Two battery packs lie one on the other in a hand-held lifter that gets knocked about. Two equal brackets, turned end for end, must hold them. Datum: tray top, under the middle of the packs; x across them, y along.
- Each pack is 56 mm (x) by 70 mm (y) by 19 mm high, 150 g. The stack spans z 2 to 40, with foam below.
- Foam on top, 3 mm thick, should be pressed to 2 mm.
- The brackets stand at y -14 and +14, each with M4 screws at x ±37.
- The housing's cover is at z 45.
- The packs must not slide in any direction. Their leads leave one end face at x -22.
- Packs are changed from above.
- 600 brackets a year.

The packs need stops on five sides, and the tray is the sixth. A hat-shaped strap gives three of them: top and both flanks. With two straps, each only has to add one end stop, so both can be the same piece.

I cut it from 1.5 mm 5052-H32 and fold feet, legs and lip. The strap is 14 mm wide and 57 mm across inside, 0.5 mm clear of the packs on each flank. Its underside stands at 42 mm, which presses the foam to 2 mm, and its top at 43.5 mm stays 1.5 mm below the cover.

The lip turns down over the packs' end face, 0.5 mm away. It reaches to 11.5 mm above the tray, so it laps the lower pack by 9.5 mm as well as covering the upper one. At 30 mm wide it ends 7 mm short of the leads' middle.

The feet stick outward, so the screws are reached from above.

CAD program (CadQuery, mm):

```python
"""Battery bracket. A hat over the packs, with a lip on its -y side that reaches down to the lower one.

z 0 is the tray's top, but y 0 is the strap's middle: as drawn it stands at y -14 from the middle of the packs.
The second bracket is turned half round and stands at y +14.
"""

import cadquery as cq
from cadquery.selectors import NearestToPointSelector as Near

CLEAR = {3: 3.4, 4: 4.5, 5: 5.8, 8: 8.5, 10: 10.8, 12: 12.5, 24: 24.5}  # clearance holes for each screw size, laser-cut
DECK = 23
SHEET_T, SHEET_BEND, SEAM = 1.5, 1.5, 0.5
TRAY_TOP = DECK + SHEET_T
PACK_L = 70
PACK_W = 56
PACK_H = 19
FOAM_T, FOAM_PRESS = 3, 1
PACK_Z = TRAY_TOP + FOAM_T - FOAM_PRESS
STACK_TOP = PACK_Z + 2 * PACK_H
STRAP_W, STRAP_Y, STRAP_SPAN, STRAP_FOOT, STRAP_LIP, STRAP_LIP_L, STRAP_SCREW = 14, 14, PACK_W + 2 * SEAM, 11, 32, 30, 37
STRAP_H = STACK_TOP + FOAM_T - FOAM_PRESS + SHEET_T - TRAY_TOP
STRAP_LIP_Y = PACK_L / 2 + SEAM - STRAP_Y

t, r, inner, toe = SHEET_T, SHEET_BEND, STRAP_SPAN / 2, STRAP_SPAN / 2 + SHEET_T + STRAP_FOOT
lip_y, lip_end = -STRAP_LIP_Y, STRAP_H - STRAP_LIP

hat = (
    cq.Workplane("XZ")
    .polyline([(0, STRAP_H), (inner + t, STRAP_H), (inner + t, t), (toe, t), (toe, 0), (inner, 0), (inner, STRAP_H - t), (0, STRAP_H - t)])
    .close()
    .extrude(STRAP_W / 2, both=True)
    .edges(Near((inner + t, 0, STRAP_H)) + Near((inner, 0, 0)))
    .fillet(r + t)
    .edges(Near((inner + t, 0, t)) + Near((inner, 0, STRAP_H - t)))
    .fillet(r)
    .mirror("YZ", union=True)
)

lip = (
    cq.Workplane("YZ")
    .polyline([(0, STRAP_H), (lip_y - t, STRAP_H), (lip_y - t, lip_end), (lip_y, lip_end), (lip_y, STRAP_H - t), (0, STRAP_H - t)])
    .close()
    .extrude(STRAP_LIP_L / 2, both=True)
    .edges(Near((0, lip_y - t, STRAP_H)))
    .fillet(r + t)
    .edges(Near((0, lip_y, STRAP_H - t)))
    .fillet(r)
)

screws = (
    cq.Workplane("XY")
    .pushPoints([(-STRAP_SCREW, 0), (STRAP_SCREW, 0)])
    .circle(CLEAR[4] / 2)
    .extrude(t)
)

result = hat.union(lip).cut(screws)
```
